- Needed: a holder for the four copper rings that join a motor's twelve coils into three phases and a star point.
- z = 0 is the plane of the coil insulators' ends; z points away from the coils.
- Wire tails, 1.25 mm thick, rise along z, two from each coil. Coils stand every 30°.
- Phase tails: 5° past each coil's middle, at radius 59, 63 and 67 mm in turn. Star tails: 13° before it, at radius 71.
- Rings: flat wire 1.6 x 5 mm on edge, edges R0.6, each lying against the outside of its tails, to be soldered and then covered in resin.
- Gaps about 5 mm wide between the insulators' inner walls, at radius 58, may be used for location.
- Room: radius 78 mm, and 13 mm along z.
- 200 V between rings, over 100 °C. 3,000 a year.

All 24 tails must find their places at once, so each has a funnel: 3.4 mm wide at the underside, closing to 1.6 mm for the 1.25 mm wire. Moulding makes these at no extra cost. Glass-filled, flame-retardant PBT stays stiff at this heat.

Four concentric grooves, 2.95 mm wide and 5 mm deep, hold each ring together with its tails. The walls between them are about 1 mm thick and keep the phases apart. The grooves' roots have the same R0.6 as the wire, so the rings sit down fully.

Above the rings the outer walls rise another 1.5 mm. This makes a trough for the resin, which covers copper and solder.

Four lugs, 8 mm long, reach down between the insulators. They centre the carrier and set its angle before the tails are soldered. The whole piece is 8.5 mm high above the coils.

The part in build123d (millimetres):

```python
"""Ring carrier."""

from math import cos, radians, sin, tan
from build123d import *

SLIP = 0.05
DRAFT = 1.2
CORE_DRAFT = 2
TEETH = 12
WIRE_D = 1.25
TAIL_RADII, PHASE_TAIL_ANGLE, STAR_TAIL_ANGLE = (59, 63, 67, 71), 5, -13  # U, V, W, star
BAR_T = 1.6
BAR_H = 5
BAR_EDGE_R = 0.6  # of the flat wire's edges, and of the roots of the grooves that it lies in
CARRIER_FLOOR, CARRIER_WALL, CARRIER_HOLE, CARRIER_FUNNEL, RING_POTTING_T = 2, 1.2, 1.6, 3.4, 1.5
CARRIER_LUG, CARRIER_LUG_R, CARRIER_LUG_ANGLES = (1.6, 4.7, 8), 58, (45, 135, 225, 315)
BARS_TOP = CARRIER_FLOOR + BAR_H


def polar(radius, angle):
    return radius * cos(radians(angle)), radius * sin(radians(angle))


def around(radius, angles, z=0):
    """Places on a circle, each with its x pointing outward."""
    return [Pos(*polar(radius, a), z) * Rot(0, 0, a) for a in angles]


def lean(height, angle=CORE_DRAFT):
    return height * tan(radians(angle))


def outline(*corners, plane=Plane.XY):
    """A polygon; a third number rounds that corner."""
    with BuildSketch(plane) as shape:
        Polygon(*[c[:2] for c in corners], align=None)
        for x, y, radius in (c for c in corners if len(c) == 3):
            fillet(shape.vertices().sort_by_distance((x, y, 0))[0], radius)
    return shape.sketch


def section(*corners):
    """Half the section of a round piece, as (radius, z)."""
    return outline(*corners, plane=Plane.XZ)


def ring(bore, outside, z0, z1):
    return section((bore / 2, z0), (outside / 2, z0), (outside / 2, z1), (bore / 2, z1))


def drafted(sketch, z0, z1, angle=DRAFT):
    """The sketch drawn from z0 to z1, narrowing as it goes."""
    prisms = [Solid.extrude(f, (0, 0, abs(z1 - z0))) for f in sketch.faces()]
    solids = [p.draft(p.faces().filter_by(Plane.XY, reverse=True), Plane.XY, angle) for p in prisms]
    return [(s if z1 > z0 else s.mirror(Plane.XY)).moved(Pos(0, 0, z0)) for s in solids]


def pad(length, width, radius, x=0, y=0):
    with BuildSketch() as shape:
        with Locations((x, y)):
            RectangleRounded(length, width, radius)
    return shape.sketch


def tail_places():
    return [polar(TAIL_RADII[ring], k * 360 / TEETH + angle) for k in range(TEETH) for ring, angle in ((k % 3, PHASE_TAIL_ANGLE), (3, STAR_TAIL_ANGLE))]


def ring_grooves():
    return [(r - WIRE_D / 2 - SLIP, r + WIRE_D / 2 + BAR_T + SLIP) for r in TAIL_RADII]


def ring_trough():
    """The room above the rings that the potting fills."""
    grooves = ring_grooves()
    return ring(2 * grooves[0][0] - 0.2, 2 * grooves[-1][1] + 0.2, BARS_TOP, BARS_TOP + RING_POTTING_T)


def tail_funnel():
    top = CARRIER_FLOOR + BAR_EDGE_R
    with BuildPart() as funnel:
        revolve(section((0, 0), (CARRIER_FUNNEL / 2, 0), (CARRIER_HOLE / 2 + 0.1, CARRIER_FLOOR - 0.6), (CARRIER_HOLE / 2, top), (0, top)), Axis.Z)
    return funnel.part


grooves, top = ring_grooves(), BARS_TOP + RING_POTTING_T
thick, wide, long = CARRIER_LUG
with BuildPart() as carrier:
    revolve(section((grooves[0][0] - CARRIER_WALL - 0.2, 0), (grooves[-1][1] + CARRIER_WALL + 0.2, 0),
                    (grooves[-1][1] + CARRIER_WALL, top), (grooves[0][0] - CARRIER_WALL, top)), Axis.Z)
    revolve(ring_trough(), Axis.Z, mode=Mode.SUBTRACT)
    for inner, outer in grooves:
        revolve(section((inner, CARRIER_FLOOR, BAR_EDGE_R), (outer, CARRIER_FLOOR, BAR_EDGE_R), (outer + 0.05, BARS_TOP), (inner - 0.05, BARS_TOP)),
                Axis.Z, mode=Mode.SUBTRACT)
    with Locations(*tail_places()):
        add(tail_funnel(), mode=Mode.SUBTRACT)
    with Locations(*around(CARRIER_LUG_R, CARRIER_LUG_ANGLES)):  # lugs enter between the insulators, and centre and clock it
        add(drafted(pad(thick, wide + 2 * lean(long, 1), 0.4), 0, -long, 1))

result = carrier.part
```
